- Job: top end fitting of a line insulator; hangs on a ball and holds a glass-fibre rod. 50,000 a year.
- Datum: open end face, on the axis.
- Ball (IEC 60120 size 16): shank 17 mm, head 33.3 × 13.4 mm, underside radius up to 23 mm. Enters sideways, must seat nearer the open face than its entry and swing about 10°.
- Locking pin (IEC 60372, 16 A): enters opposite the ball, centred at 33.5 mm, 5.5 mm high, finished hole 9.5 mm. Drawn, its spread tips, 17 mm wide, stand 17 to 23 mm behind the axis.
- Rod: 17.8 mm, from 73 mm onward; the fitting may cover it to 125 mm. No cut fibres; friction on bare metal 0.2.
- Rubber sleeve: 36 mm outside, from 78 mm onward, at least 3 mm thick. Its mould shuts on a round 26 mm just before 78 mm.
- Pull: 70 kN without failure, 35 kN without set.
- Outdoors, -60 to +50 °C, no rust.

The ball's room is wider than its slot and its seat lies behind a sill, so no die can draw it. I investment cast it in C45 from a wax pattern moulded around a soluble core, then normalise and galvanise it.

Zinc takes 0.1 mm a face, so the slot is drawn at 19.9 mm, the room at 35.2 mm and the pin hole at 9.7 mm. The seat's lip is 6.3 mm nearer the open face than the entry's sill, and the neck flares 11° for the swing. A recess of 22 × 6.5 mm takes the drawn pin's tips.

The rod is held by crimping, which cuts no fibres. Over 40 mm, 70 kN needs 156 MPa of pressure at a friction of 0.2. A 26 mm barrel yields at about 133 MPa, so a band, 29 mm once crimped, thickens it and holds about 170 MPa. It leaves 3.5 mm for rubber. The bore is cut after galvanising, to keep zinc out of the grip. Behind the band, 276 mm² carries 253 MPa at 70 kN, under the yield of 340 MPa that each batch is tested for.

The part in CadQuery (millimetres):

```python
"""Socket."""

from math import hypot, radians, sqrt, tan
import cadquery as cq

HOUSING_FROM = 78
BARREL_D = 26
BORE_D, BORE_DEPTH, BORE_CHAMFER, MOUTH_EDGE = 18, 52, 0.5, 2
ROD_D = BORE_D - 0.2
OVERLAP = 47  # of the rubber sleeve on the barrel
CRIMP_LIP, CRIMP_LENGTH = 3, 40
CRIMP_D, CRIMP_BORE = 29, ROD_D - 0.22  # band and bore once sprung back
SOCKET_MOUTH = HOUSING_FROM + OVERLAP
ROD_FROM = SOCKET_MOUTH - BORE_DEPTH
HEAD_D, HEAD_H, HEAD_EDGE, BARREL_ROOT = 64.5, 59, 3, 1
NECK_W, ROOM_D, ROOM_R, ROOF = 19.9, 35.2, 4, 37
ENTRY_H, ENTRY_FLANK, SILL_R, ENTRY_EDGE = 16, 45, 2, 0.6
ROOM_H, SEAT_R, LIP_R = 22.3, 23, 3  # the ball's seat lies behind the sill of the entry
NECK_FLARE = 11  # from the seat outward, so that the ball's shank can swing
HOLE_D, HOLE_SINK, DRILL_POINT = 9.7, 11.5, 0.3  # the locking pin's hole, 9.5 once galvanised
RECESS_W, RECESS_H, RECESS_R, RECESS_TO = 22, 6.5, 1, 24  # takes the tips of the drawn clip
CLIP_Z, HOLE_TO = ROOF - 3.5, RECESS_TO - 0.5
SEAT_LIP = ROOF - ROOM_H
SEAT_CENTRE = SEAT_LIP + sqrt(SEAT_R**2 - (NECK_W / 2) ** 2)


def barrel():
    """The bored end of a fitting, from its mouth at z = 0 to the floor of the bore."""
    bore, wall = BORE_D / 2, BARREL_D / 2
    inner, outer = CRIMP_BORE / 2, CRIMP_D / 2
    slope, crimp_to = outer - wall, CRIMP_LIP + CRIMP_LENGTH
    return (
        cq.Workplane("XZ")
        .moveTo(bore + BORE_CHAMFER, 0)
        .lineTo(wall - MOUTH_EDGE, 0)
        .tangentArcPoint((wall, MOUTH_EDGE), relative=False)
        .lineTo(wall, CRIMP_LIP)
        .lineTo(outer, CRIMP_LIP + slope)
        .lineTo(outer, crimp_to - slope)
        .lineTo(wall, crimp_to)
        .lineTo(wall, BORE_DEPTH)
        .lineTo(bore, BORE_DEPTH)
        .lineTo(bore, crimp_to)
        .lineTo(inner, crimp_to)
        .lineTo(inner, CRIMP_LIP)
        .lineTo(bore, CRIMP_LIP)
        .lineTo(bore, BORE_CHAMFER)
        .close()
        .revolve(360, (0, 0, 0), (0, 1, 0))
    )


def socket_head():
    """The socket without its hollows, on a shank."""
    back, shank = HEAD_D / 2, BARREL_D / 2
    return (
        cq.Workplane("YZ")
        .moveTo(0, 0)
        .lineTo(back - HEAD_EDGE, 0)
        .tangentArcPoint((back, HEAD_EDGE), relative=False)
        .lineTo(back, HEAD_H - HEAD_EDGE)
        .tangentArcPoint((back - HEAD_EDGE, HEAD_H), relative=False)
        .lineTo(shank + BARREL_ROOT, HEAD_H)
        .tangentArcPoint((shank, HEAD_H + BARREL_ROOT), relative=False)
        .lineTo(shank, ROD_FROM)
        .lineTo(0, ROD_FROM)
        .close()
        .revolve(360, (0, 0, 0), (0, 1, 0))
    )


def socket_room():
    """Neck and entry toward -y, which run past the head, the ball's room, and the clip's recess toward +y."""
    neck, side, sill, past = NECK_W / 2, ROOM_D / 2, ROOF - ENTRY_H, 1
    flank_top = sill + (side - neck) * tan(radians(ENTRY_FLANK))
    seat_rim = SEAT_CENTRE - sqrt(SEAT_R**2 - side**2)
    flare = neck + (SEAT_LIP + past) * tan(radians(NECK_FLARE))
    entry = (
        cq.Workplane("XZ")
        .polyline([
            (-neck, -past), (neck, -past), (neck, sill), (side, flank_top),
            (side, ROOF), (-side, ROOF), (-side, flank_top), (-neck, sill),
        ])
        .close()
        .extrude(HEAD_D / 2 + past)
        .edges("|Y and (>X or <X)")
        .fillet(ROOM_R)
        .edges("|Y")
        .edges(cq.selectors.BoxSelector((-side, -HEAD_D, sill - 0.1), (side, 0, sill + 0.1)))
        .fillet(SILL_R)
    )
    seat_x = (neck + side) / 2
    seat_z = SEAT_CENTRE - sqrt(SEAT_R**2 - seat_x**2)
    cup = (
        cq.Sketch()
        .segment((side, seat_rim), (side, ROOF))
        .segment((side, ROOF), (0, ROOF))
        .segment((0, ROOF), (0, -past))
        .segment((0, -past), (flare, -past))
        .segment((flare, -past), (neck, SEAT_LIP))
        .arc((neck, SEAT_LIP), (seat_x, seat_z), (side, seat_rim))
        .assemble()
        .reset()
        .vertices(">X")
        .fillet(ROOM_R)
        .reset()
        .vertices(cq.selectors.NearestToPointSelector((neck, SEAT_LIP, 0)))
        .fillet(LIP_R)
        .reset()
    )
    room = cq.Workplane("YZ").placeSketch(cup).revolve(360, (0, 0, 0), (0, 1, 0))
    recess = (
        cq.Workplane("XZ", origin=(0, 0, CLIP_Z))
        .rect(RECESS_W, RECESS_H)
        .extrude(-RECESS_TO)
        .edges("|Y")
        .fillet(RECESS_R)
    )
    return entry.union(room).union(recess)


def on_rim(edge):
    """Whether an edge borders the opening of the neck and entry in the head's outside."""
    x, y, z = edge.positionAt(0.5).toTuple()
    outside = abs(z) < 0.01 or hypot(x, y) > HEAD_D / 2 - HEAD_EDGE
    return outside and abs(x) < NECK_W and y < NECK_W and z < ROOF + 1


def hollow_head():
    """The socket's head with the hollows that are cast."""
    return socket_head().cut(socket_room()).edges().filter(on_rim).fillet(ENTRY_EDGE)


hole, sink, back = HOLE_D / 2, HOLE_SINK / 2, HEAD_D / 2
pin_hole = (
    cq.Workplane("XY", origin=(0, 0, CLIP_Z))
    .polyline([
        (0, HOLE_TO - DRILL_POINT * HOLE_D), (hole, HOLE_TO), (hole, back + hole - sink),
        (sink, back), (0, back),
    ])
    .close()
    .revolve(360, (0, 0, 0), (0, 1, 0))
)
socket_barrel = barrel().rotate((0, 0, 0), (1, 0, 0), 180).translate((0, 0, SOCKET_MOUTH))

result = hollow_head().cut(pin_hole).union(socket_barrel)
```
